- Drives a reel's spool pinion, and slips on the crank shaft when a fish pulls hard.
- Datum: underside, which runs on a 25 mm friction disc.
- Shaft: 11.95 mm, round up to 3.1 mm, with flats above.
- Stainless steel pinion: 13 teeth, module 0.8, 20°, profile shift +0.25, axis 22.8 mm away. Its teeth span 0.4 to 6.5 mm, and rise 2.4 mm in free spool without leaving mesh. Ratio 3 to 4.
- Inside the gear lies a 25 mm stack of three friction discs and two steel washers, 4.83 mm high, its top at 7.83 mm.
- One washer, 0.91 mm thick at 6.1 mm, must turn with the gear by two ears 4 mm wide, reaching 14.6 mm radius. It sinks up to 0.5 mm as discs wear.
- Torque 5.5 N m; tooth force 330 N.
- Fixed clips stand 19.0 mm from the axis.
- 5,000 a year; grease and salt water.

The centre distance and the pinion call for 44 teeth with a shift of -0.25: a ratio of 3.38 and a tip radius of 18.2 mm, 0.8 mm inside the clips. The gear slides on both the shaft and a steel pinion, so I choose phosphor bronze.

The teeth are 6.5 mm wide. With the pinion raised, about 3.8 mm still mesh.

A 25.6 mm recess over a 3 mm web holds the friction stack. The web is also the bearing: 330 N on 12 × 3 mm is about 9 MPa, and it stays on the round part of the shaft.

Two milled slots take the washer's ears. They go 0.6 mm deeper than the washer lies, which covers the wear, and stop 1.1 mm inside the rim, so the rim stays closed.

The blank is turned and bored in one chucking, then hobbed. The rim above the teeth is 32 mm across, just under the 32.8 mm root circle, so the hob runs out freely.

The part in FreeCAD (millimetres):

```python
"""Main gear."""

from math import acos, cos, degrees, radians, sin, tan

import FreeCAD as App
import Part
from FreeCAD import Vector

MODULE = 0.8
GEAR_TEETH = 44
SHIFT = 0.25
BACKLASH = 0.06
SHAFT_D = 12
EAR_W = 4
EAR_R = 14.6
GEAR_W, GEAR_H, GEAR_RIM, GEAR_WEB, GEAR_RECESS, EAR_DEPTH = 6.5, 7.9, 32, 3, 25.6, 2.4


def polar(r, angle):
    return Vector(r * cos(radians(angle)), r * sin(radians(angle)), 0)


def gear_radii(teeth, shift):
    return MODULE * (teeth / 2 + shift - 1.25), MODULE * (teeth / 2 + shift + 1)


def involute_gear(teeth, shift):
    """Outline of a 20 degree spur gear, with a gap on +x."""  # each flank is one arc through its involute
    (root, tip), pressure = gear_radii(teeth, shift), radians(20)
    base = MODULE * teeth / 2 * cos(pressure)

    def flank(r, middle, side):
        roll = acos(min(base / r, 1))
        half = radians(90 / teeth) + (2 * shift * tan(pressure) - BACKLASH / MODULE) / teeth + tan(pressure) - pressure - tan(roll) + roll
        return polar(r, middle + side * degrees(half))

    edges = []
    for k in range(teeth):
        middle = 360 * (k + 0.5) / teeth
        rise = [flank(r, middle, -1) for r in (root, (root + tip) / 2, tip)]
        fall = [flank(r, middle, 1) for r in (tip, (root + tip) / 2, root)]
        next_start = flank(root, 360 * ((k + 1) % teeth + 0.5) / teeth, -1)
        edges += [
            Part.Arc(*rise).toShape(),
            Part.LineSegment(rise[-1], fall[0]).toShape(),
            Part.Arc(*fall).toShape(),
            Part.LineSegment(fall[-1], next_start).toShape(),
        ]
    return Part.Wire(edges)


ears = Part.makeBox(
    2 * EAR_R + 0.6, EAR_W + 0.2, EAR_DEPTH,
    Vector(-EAR_R - 0.3, -EAR_W / 2 - 0.1, GEAR_H - EAR_DEPTH),
)
upright = [e for e in ears.Edges if abs(e.tangentAt(e.FirstParameter).z) > 0.9]
ears = ears.makeFillet(1.3, upright)

rim = Part.makeCylinder(GEAR_RIM / 2, GEAR_H)
teeth = Part.Face(involute_gear(GEAR_TEETH, -SHIFT)).extrude(Vector(0, 0, GEAR_W))
recess = Part.makeCylinder(GEAR_RECESS / 2, GEAR_H - GEAR_WEB, Vector(0, 0, GEAR_WEB))
shaft = Part.makeCylinder(SHAFT_D / 2, GEAR_H)

result = rim.fuse(teeth).cut(ears).cut(recess).cut(shaft).removeSplitter()
Part.show(result)
```
